In a servo's gear train this wheel takes the motor's torque and hands it to a small steel pinion on the same axis. Heights count from the wheel's lower face.
- Driver: 10 teeth, module 0.4, 20°, profile shift +0.4, at 12.6 mm centres, turning at up to 11,000 rpm.
- The steel pinion enters with a toothed end: 11 teeth of module 0.5, 25°, profile shift +0.2, thinned by 0.025 mm for backlash, turned down to Ø5.7, 1.6 mm long. The two must never slip.
- Torque: 0.1 N m at stall, both ways.
- Beneath, a fixed face lies at −0.1 mm; above, other gears turn from 2.1 mm up.
- A fixed wall stands 11.1 mm from the axis on the driver's side.
- 20,000 a year, greased, in a closed case.

At 12.6 mm centres and module 0.4 the wheel has 63 − 10 = 53 teeth, with a shift of −0.4 to match its driver. That makes it 21.68 mm across and leaves 0.26 mm to the fixed wall.

The teeth carry about 10 N, so brass is enough and cuts cleanly. The disc is 1.6 mm thick, the length of the pinion's toothed end, and stays 0.5 mm below the gears above.

A plain press fit on so short a length would rely on friction alone. The hole is therefore broached with 11 ways that take the pinion's teeth, and its outer diameter is 0.04 mm under theirs. The flanks carry the torque; the press keeps the joint tight. The wheel is hobbed from that hole, so teeth and pinion share one axis.

The model, in build123d:

```python
"""First wheel."""

from collections import namedtuple
from math import acos, cos, pi, radians, sin, tan
from build123d import *

Gear = namedtuple("Gear", "module teeth shift backlash pressure_angle", defaults=(0.0, 20))
WHEEL_1 = Gear(0.4, 53, -0.4, 0.07)
PINION_1 = PINION_2 = Gear(0.5, 11, 0.2, 0.025, 25)
SPIGOT_PRESS = 0.04
GEAR_EDGE = 0.2
WHEEL_1_T = 1.6
SPIGOT_1_D = 5.7


def turned(profile):
    """A profile of (radius, z) revolved about z."""
    with BuildPart() as body:
        with BuildSketch(Plane.XZ):
            with BuildLine():
                Polyline(*profile, close=True)
            make_face()
        revolve(axis=Axis.Z)
    return body.part


def polar(radius, angle):
    return radius * cos(angle), radius * sin(angle)


def tip_d(gear):
    return gear.module * (gear.teeth + 2 + 2 * gear.shift)


def root_d(gear):
    return gear.module * (gear.teeth - 2.5 + 2 * gear.shift)


def base_d(gear):
    return gear.module * gear.teeth * cos(radians(gear.pressure_angle))


def half_tooth(gear, radius):
    """Half the angle that an involute tooth takes at that radius."""
    at_pitch, here = radians(gear.pressure_angle), acos(min(base_d(gear) / 2 / radius, 1))
    thickness = gear.module * (pi / 2 + 2 * gear.shift * tan(at_pitch)) - gear.backlash
    return thickness / (gear.module * gear.teeth) + tan(at_pitch) - at_pitch - tan(here) + here


def gap_edges(gear):
    """The floor and flanks of the gap that follows the tooth on +x, and the two points at which they leave the blank."""
    root, tip, pitch = root_d(gear) / 2, tip_d(gear) / 2 + 0.02, 2 * pi / gear.teeth
    start = max(root, base_d(gear) / 2)
    radii, foot = (start, start + 0.4 * (tip - start), tip), half_tooth(gear, start)
    falling = [polar(r, half_tooth(gear, r)) for r in radii]
    rising = [polar(r, pitch - half_tooth(gear, r)) for r in radii]
    with BuildLine() as gap:
        ThreePointArc(*falling)
        ThreePointArc(polar(root, foot), polar(root, pitch / 2), polar(root, pitch - foot))
        ThreePointArc(*rising)
        if start > root:
            Line(polar(root, foot), falling[0])
            Line(polar(root, pitch - foot), rising[0])
    return gap.edges(), Vector(falling[-1]), Vector(rising[-1])


def tooth_gaps(gear):
    """What the hob takes from a blank."""
    edges, first, last = gap_edges(gear)
    land = Edge.make_line((first.X, -first.Y), first)
    teeth = Wire([edge.rotate(Axis.Z, k * 360 / gear.teeth) for k in range(gear.teeth) for edge in (land, *edges)])
    return Face(Wire.make_circle(tip_d(gear) / 2 + 1), [teeth])


def pilot_d(pinion):
    """The drilled hole that a wheel's broach starts from."""
    return round(root_d(pinion) + 0.4, 1)


def toothed_hole(pinion, spigot_d):
    """The broached hole that grips a pinion's toothed spigot by its tips and flanks."""
    inner, outer = pilot_d(pinion) / 2 - 0.1, (spigot_d - SPIGOT_PRESS) / 2
    foot, head = half_tooth(pinion, inner) + 0.02 / inner, half_tooth(pinion, outer) + 0.02 / outer
    with BuildSketch() as way:
        with BuildLine():
            Polyline(polar(outer, -head), polar(inner, -foot), polar(inner, foot), polar(outer, head))
            ThreePointArc(polar(outer, head), (outer, 0), polar(outer, -head))
        make_face()
    with BuildSketch() as hole:
        Circle(pilot_d(pinion) / 2)
        with PolarLocations(0, pinion.teeth):
            add(way.sketch)
    return hole.sketch


def band(diameter, z0, z1, edge=GEAR_EDGE):
    """The outside of a turned disc with both edges broken."""
    r = diameter / 2
    return [(r - edge, z0), (r, z0 + edge), (r, z1 - edge), (r - edge, z1)]


gear = WHEEL_1
thickness = WHEEL_1_T
its_pinion = PINION_1
spigot_d = SPIGOT_1_D

with BuildPart() as part:
    add(turned([(0, 0), *band(tip_d(gear), 0, thickness), (0, thickness)]))
    extrude(tooth_gaps(gear), thickness, dir=(0, 0, 1), mode=Mode.SUBTRACT)
    extrude(toothed_hole(its_pinion, spigot_d), thickness, dir=(0, 0, 1), mode=Mode.SUBTRACT)

result = part.part
```
